- Sizes in mm from the seam below, middle of the case; x along its length.
- Job: close a servo's gear room against dust, carry the upper ends of two axes, limit the output's travel and take the mounting grommets.
- Case below: 29 x 13.8, with a lip 27.9 x 12.7 outside, 0.5 high. It has 1.6 holes at (±12.8, ±5.2); through (-12.8, -5.2) and (12.8, 5.2), 1.4 thread-forming screws reach 5 up.
- Output, x 7.5: shaft 5.96, in a bush 7 x 1.6 with its lower face at 8.85, loaded sideways by 40 N; wheels 11.4 across up to 0.65 and 11.1 up to 8.65. A tab on the upper one, 51.4 degrees wide, radii 4.35 to 5.55, reaches 9.6. Stop it 90 degrees each way from +x at 0.15 N m. The horn turns above 11.4.
- Pin, x 0.5: diameter 1.2, end at 10.2. Gears on it: 11.3 across to 3.35, 4.65 across to 8.8, with a 2.3 hub to 8.95.
- Motor, x -5.9: pinion 2.5 across up to 0.7.
- Grommets at x ±18.3: neck 4.4, plate 2.
- 200,000 yearly.

Everything here can be drawn along the shaft, so one ABS moulding without slides does it, with 1.05 mm walls and 0.6 degree of draft.

The roof follows the gears: 10.8 mm over the output, a round boss as high over the pin, and 8.1 mm elsewhere, falling toward the far end.

- The bush presses into a 6.95 mm seat up to a shoulder. The pin's seat is 1.2 mm, without play, because a loose end would open the gear centres.
- Two lugs tied to roof and bush boss meet the tab. At stall they take 150 / 4.95 = 30 N on 1.2 x 0.75 mm, or 34 MPa. That is near what ABS bears, so a hard stop is to be tested.
- The ears lie on the seam, 2 mm thick. Their holes open outward through 2.4 mm mouths, so grommets push in from the ends.
- A rebate fits the lip closely, two pegs lead it on, and 1.1 mm pilots take the screws.

The model, in FreeCAD:

```python
"""Gear cover."""

import FreeCAD as App
import Part
from FreeCAD import Vector
from math import atan2, cos, degrees, radians, sin, sqrt, tan

CASE_L, CASE_T, CASE_R = 29, 13.8, 0.6
DRAFT = 0.6
H_SEAM_HIGH = 20.2
H_TOP = 31
INSIDE_R = 0.3
FIT = 0.05  # play of close seats
PLAY = 0.1  # at guides, and where faces must not meet
LEAD_IN, SMALL_LEAD_IN = 0.3, 0.15
LIP_H = 0.5
LIP_T = 0.5
LIP_PLAY = 0.01
OUTPUT_X, PIN_CENTRES = 7.5, 7
PIN_X = OUTPUT_X - PIN_CENTRES
MESH_4_WHEEL = 21  # third gear to output
FACE_1, FACE_2, FACE_3, FACE_4 = 0.8, 1, 2.3, 5  # wheel widths
WHEEL_GAP, OUTPUT_GAP = 0.4, 0.3  # between wheels that overlap; end float and tilt leave 0.13 and 0.09
END_PLAY = 0.05
H_DECK, DECK_T = 18.4, 1.1
H_UNDER_DECK = H_DECK - DECK_T
PIN_BOSS_H = 0.2
H_GEAR_1 = H_DECK + PIN_BOSS_H + END_PLAY
H_GEAR_2 = H_GEAR_1 + FACE_1 + WHEEL_GAP
H_GEAR_3 = H_GEAR_2 + FACE_2 + WHEEL_GAP
H_OUTPUT = H_GEAR_3 + FACE_3 + OUTPUT_GAP
COVER_H = H_TOP - H_SEAM_HIGH
COVER_WALL, ROOF_T, LOW_ROOF_T = 1.05, 1.05, 1.2
BUSH_BOSS_D, BUSH_BOSS_H = 8.5, 0.9
H_CEILING = H_TOP - ROOF_T
H_BUSH_BOSS = H_CEILING - BUSH_BOSS_H
H_PIN_PAD = H_OUTPUT + FACE_4 + OUTPUT_GAP + END_PLAY
BLOCK_X, BLOCK_EDGE_R = 0.3, 0.55
LOW_ROOF, EDGE_R = 8.1, 0.3
SLOPE_X, SLOPE_END = -4.4, 6
PAD_W, PAD_X, PAD_FOOT_X = 11.8, -12.2, -13.2
PAD_ROOM_W = 6.8
BOSS_D, BOSS_HOLE_D, BOSS_SINK_D = 6.8, 1, 2
BOSS_ROOM_D, PIN_PAD_D = 5, 3.4
COLLAR_D, COLLAR_H, SHAFT_HOLE_D = 8, 0.2, 6.4
DIMPLE_X, DIMPLE_D, DIMPLE_DEPTH = -8.8, 2.4, 0.1
EAR_SPAN, EAR_T, EAR_R, EAR_EDGE_R = 42, 2, 0.5, 0.25
EAR_HOLE_PITCH, EAR_HOLE_D, EAR_MOUTH = 36.6, 4.4, 2.4
POST_X, POST_Y = 12.8, 5.2
SCREWS = [(-POST_X, -POST_Y), (POST_X, POST_Y)]
PEGS = [(-POST_X, POST_Y), (POST_X, -POST_Y)]
POST_R, COVER_POST_R = 1.7, 1.5
SCREW_HOLE_D, PILOT_D, PILOT_DEPTH = 1.55, 1.1, 5.5  # 2.5 diameters of full thread
PEG_D = 1.45
PEG_L = 1.5
TRAVEL = 90  # each way from the middle to the stops
TAB_ANGLE = 3 * 360 / MESH_4_WHEEL
LUG_ANGLE = 25
BUSH_D = 7
BUSH_L = 1.6
BUSH_CHAMFER = 0.1
BUSH_PRESS = 0.05
PIN_D = 1.2
PIN_L = 13.1
H_PIN = H_UNDER_DECK


def lean(height):
    """How far a drafted wall moves in over that height."""
    return height * tan(radians(DRAFT))


def polar(radius, angle):
    return radius * cos(radians(angle)), radius * sin(radians(angle))


def outline(arcs, z):
    """Closed wire of arcs (x, y, radius, start, stop) and the lines that join them."""
    x, y, radius, start, stop = arcs[-1]
    last = Vector(x, y, z) + Vector(*polar(radius, stop))
    edges = []
    for x, y, radius, start, stop in arcs:
        centre = Vector(x, y, z)
        first = centre + Vector(*polar(radius, start))
        if first.distanceToPoint(last) > 1e-6:
            edges.append(Part.makeLine(last, first))
        edges.append(Part.makeCircle(radius, centre, Vector(0, 0, 1), min(start, stop), max(start, stop)))
        last = centre + Vector(*polar(radius, stop))
    return Part.Wire(edges)


def rounded(length, width, radius, x=0, y=0, z=0):
    """Outline of a rectangle with round corners, centred on x, y."""
    dx, dy = length / 2 - radius, width / 2 - radius
    return outline([(x + dx, y + dy, radius, 0, 90), (x - dx, y + dy, radius, 90, 180),
                    (x - dx, y - dy, radius, 180, 270), (x + dx, y - dy, radius, 270, 360)], z)


def corners(radius, z=0):
    """Outlines that fill the case's corners, rounded about the posts' axes."""
    side = 3
    return [rounded(side + 2 * radius, side + 2 * radius, radius,
                    i * (POST_X + side / 2), j * (POST_Y + side / 2), z)
            for i in (-1, 1) for j in (-1, 1)]


def drafted(length, width, radius, height, x=0):
    """A block with round corners, its walls leaning in by the draft."""
    inset = lean(height)
    return Part.makeLoft([rounded(length, width, radius, x),
                          rounded(length - 2 * inset, width - 2 * inset, radius - inset, x, 0, height)], True, True)


def top_edges(shape):
    top = max(e.CenterOfMass.z for e in shape.Edges)
    return [e for e in shape.Edges if e.CenterOfMass.z > top - 0.001]


def across(points, reach):
    """Prism of a profile in x and z that goes that far to each side of the middle."""
    profile = [Vector(x, -reach, z) for x, z in points]
    return Part.Face(Part.makePolygon(profile + profile[:1])).extrude(Vector(0, 2 * reach, 0))


def room(wall, post_r, floor):
    """The inside of a shell, between its four corner posts, from its mouth to the height of its floor."""
    sections = []
    for z in (0, floor):
        x, y = CASE_L / 2 - wall - lean(z), CASE_T / 2 - wall - lean(z)
        sections.append(Part.makePolygon([Vector(-x, -y, z), Vector(x, -y, z), Vector(x, y, z),
                                          Vector(-x, y, z), Vector(-x, -y, z)]))
    inside = Part.makeLoft(sections, True, True)
    inside = inside.makeFillet(INSIDE_R, top_edges(inside))
    reach = 1.1 * floor  # the posts are rooted behind the floor
    for foot, root in zip(corners(post_r), corners(post_r + lean(reach), reach)):
        inside = inside.cut(Part.makeLoft([foot, root], True, True))
    return inside


def rebate(wall, post_r):
    """The room for the lip of the case below"""
    skirt = wall - LIP_T - LIP_PLAY
    step = Part.makeBox(CASE_L - 2 * skirt, CASE_T - 2 * skirt, LIP_H + FIT,
                        Vector(skirt - CASE_L / 2, skirt - CASE_T / 2, 0))
    for post in corners(post_r + PLAY):
        step = step.cut(Part.Face(post).extrude(Vector(0, 0, 2 * LIP_H)))
    return step


def ear_plan(inset, z):
    """Outline of the ears with their open holes, its edges moved into the material by inset."""
    hole_x = EAR_HOLE_PITCH / 2
    corner_x, corner_y = EAR_SPAN / 2 - EAR_R, CASE_T / 2 - EAR_R
    mouth_x, mouth_y = EAR_SPAN / 2 - EDGE_R, EAR_MOUTH / 2 + EDGE_R
    neck = sqrt((EAR_HOLE_D / 2 + EDGE_R) ** 2 - mouth_y ** 2)
    angle = degrees(atan2(mouth_y, neck))
    corner_r, mouth_r = EAR_R - inset, EDGE_R - inset
    right = [
        (corner_x, -corner_y, corner_r, 270, 360),
        (mouth_x, -mouth_y, mouth_r, 0, 90),
        (hole_x + neck, -mouth_y, mouth_r, 90, 180 - angle),
        (hole_x, 0, EAR_HOLE_D / 2 + inset, 360 - angle, angle),
        (hole_x + neck, mouth_y, mouth_r, 180 + angle, 270),
        (mouth_x, mouth_y, mouth_r, 270, 360),
        (corner_x, corner_y, corner_r, 0, 90),
    ]
    left = [(-x, -y, radius, start + 180, stop + 180) for x, y, radius, start, stop in right]
    return outline(right + left, z)


def sector(inner_r, outer_r, start, end, height, thickness, x=0):
    base = Vector(x, 0, height)
    ring = Part.makeCylinder(outer_r, thickness, base, Vector(0, 0, 1), end - start)
    ring = ring.cut(Part.makeCylinder(inner_r, thickness, base))
    return ring.rotated(base, Vector(0, 0, 1), start)


end, low_ceiling, ceiling = CASE_L / 2, LOW_ROOF - LOW_ROOF_T, COVER_H - ROOF_T
pin_pad, bush_boss = H_PIN_PAD - H_SEAM_HIGH, H_BUSH_BOSS - H_SEAM_HIGH

hollow = room(COVER_WALL, COVER_POST_R, ceiling)
step_x = BLOCK_X + COVER_WALL
hollow = hollow.cut(across([(-end, SLOPE_END - LOW_ROOF_T), (SLOPE_X, low_ceiling), (step_x, low_ceiling),
                            (step_x + lean(ceiling - low_ceiling), ceiling), (-end, ceiling)], CASE_T))
# hollow of the pad
hollow = hollow.fuse(across([(PAD_X + COVER_WALL / 2, COVER_WALL), (SLOPE_X, COVER_WALL), (SLOPE_X, low_ceiling),
                             (PAD_X + COVER_WALL, low_ceiling)], PAD_ROOM_W / 2)).removeSplitter()
# hollow of the boss
hollow = hollow.fuse(Part.makeCone(BOSS_ROOM_D / 2, BOSS_ROOM_D / 2 - lean(pin_pad - low_ceiling),
                                   pin_pad - low_ceiling, Vector(PIN_X, 0, low_ceiling))).removeSplitter()
hollow = hollow.cut(Part.makeCylinder(PIN_PAD_D / 2, COVER_H - pin_pad, Vector(PIN_X, 0, pin_pad)))
hollow = hollow.cut(Part.makeCylinder(BUSH_BOSS_D / 2, ROOF_T, Vector(OUTPUT_X, 0, bush_boss)))

block = drafted(end - BLOCK_X, CASE_T, CASE_R, COVER_H, (BLOCK_X + end) / 2)
block = block.makeFillet(BLOCK_EDGE_R - lean(COVER_H), top_edges(block))

boss = Part.makeCone(BOSS_D / 2, BOSS_D / 2 - lean(COVER_H - low_ceiling), COVER_H - low_ceiling,
                     Vector(PIN_X, 0, low_ceiling))
boss = boss.makeFillet(EDGE_R, top_edges(boss))

ears = Part.makeLoft([ear_plan(0, 0), ear_plan(lean(EAR_T), EAR_T)], True, True)
ears = ears.makeFillet(EAR_EDGE_R, top_edges(ears))

cover = drafted(CASE_L, CASE_T, CASE_R, LOW_ROOF)
# the roof falls toward the motor end
cover = cover.cut(across([(-end, SLOPE_END), (SLOPE_X, LOW_ROOF), (-end, LOW_ROOF)], CASE_T))
cover = cover.makeFillet(EDGE_R, [e for e in cover.Edges
                                  if e.BoundBox.ZMin > 1 and abs(e.CenterOfMass.x - SLOPE_X) > 0.01])
# level pad between the falling rails
pad = across([(PAD_FOOT_X, SLOPE_END - COVER_WALL / 2), (SLOPE_X, SLOPE_END), (SLOPE_X, LOW_ROOF), (PAD_X, LOW_ROOF),
              (PAD_FOOT_X, SLOPE_END + EDGE_R)], PAD_W / 2)
collar = Part.makeCone(COLLAR_D / 2, COLLAR_D / 2 - COLLAR_H, COLLAR_H, Vector(OUTPUT_X, 0, COVER_H))
for shape in (pad, block, boss, ears, collar):
    cover = cover.fuse(shape).removeSplitter()
cover = cover.cut(Part.makeCylinder(DIMPLE_D / 2, DIMPLE_DEPTH, Vector(DIMPLE_X, 0, LOW_ROOF - DIMPLE_DEPTH)))
cover = cover.cut(hollow)
cover = cover.cut(rebate(COVER_WALL, POST_R))

# Shaft hole; behind it the bush seat
seat_r = (BUSH_D - BUSH_PRESS) / 2
seat = Vector(OUTPUT_X, 0, bush_boss)
cover = cover.cut(Part.makeCylinder(SHAFT_HOLE_D / 2, COVER_H, seat))
cover = cover.cut(Part.makeCylinder(seat_r, BUSH_L, seat))
cover = cover.cut(Part.makeCone(seat_r + BUSH_CHAMFER, seat_r, BUSH_CHAMFER, seat))

# Pin seat, which ends in a smaller hole to the outside
seat = Vector(PIN_X, 0, pin_pad)
cover = cover.cut(Part.makeCylinder(BOSS_HOLE_D / 2, COVER_H, seat))
cover = cover.cut(Part.makeCylinder(PIN_D / 2, H_PIN + PIN_L + PLAY - H_PIN_PAD, seat))
cover = cover.cut(Part.makeCone(PIN_D / 2 + SMALL_LEAD_IN, PIN_D / 2, SMALL_LEAD_IN, seat))
cover = cover.cut(Part.makeCone(BOSS_HOLE_D / 2, BOSS_SINK_D / 2, EDGE_R, Vector(PIN_X, 0, COVER_H - EDGE_R)))

# Stop lugs for the output gear's tab, tied to roof and boss
for side in (-1, 1):
    start, stop = sorted(side * (TRAVEL + TAB_ANGLE / 2 + a) for a in (0, LUG_ANGLE))
    lug = sector(BUSH_BOSS_D / 2 - LEAD_IN, CASE_T / 2 - COVER_WALL / 2, start, stop,
                 ceiling - BUSH_BOSS_H, BUSH_BOSS_H, OUTPUT_X)
    cover = cover.fuse(lug).removeSplitter()

# Screw pilots and pegs
for x, y in SCREWS:
    cover = cover.cut(Part.makeCylinder(PILOT_D / 2, PILOT_DEPTH, Vector(x, y, 0)))
    cover = cover.cut(Part.makeCone(SCREW_HOLE_D / 2, PILOT_D / 2, LEAD_IN, Vector(x, y, 0)))
for x, y in PEGS:
    cover = cover.fuse(Part.makeCylinder(PEG_D / 2, PEG_L, Vector(x, y, -PEG_L)))
cover = cover.removeSplitter()
cover = cover.makeChamfer(LEAD_IN, [e for e in cover.Edges if e.CenterOfMass.z < 0.01 - PEG_L])

result = cover
Part.show(result)
```
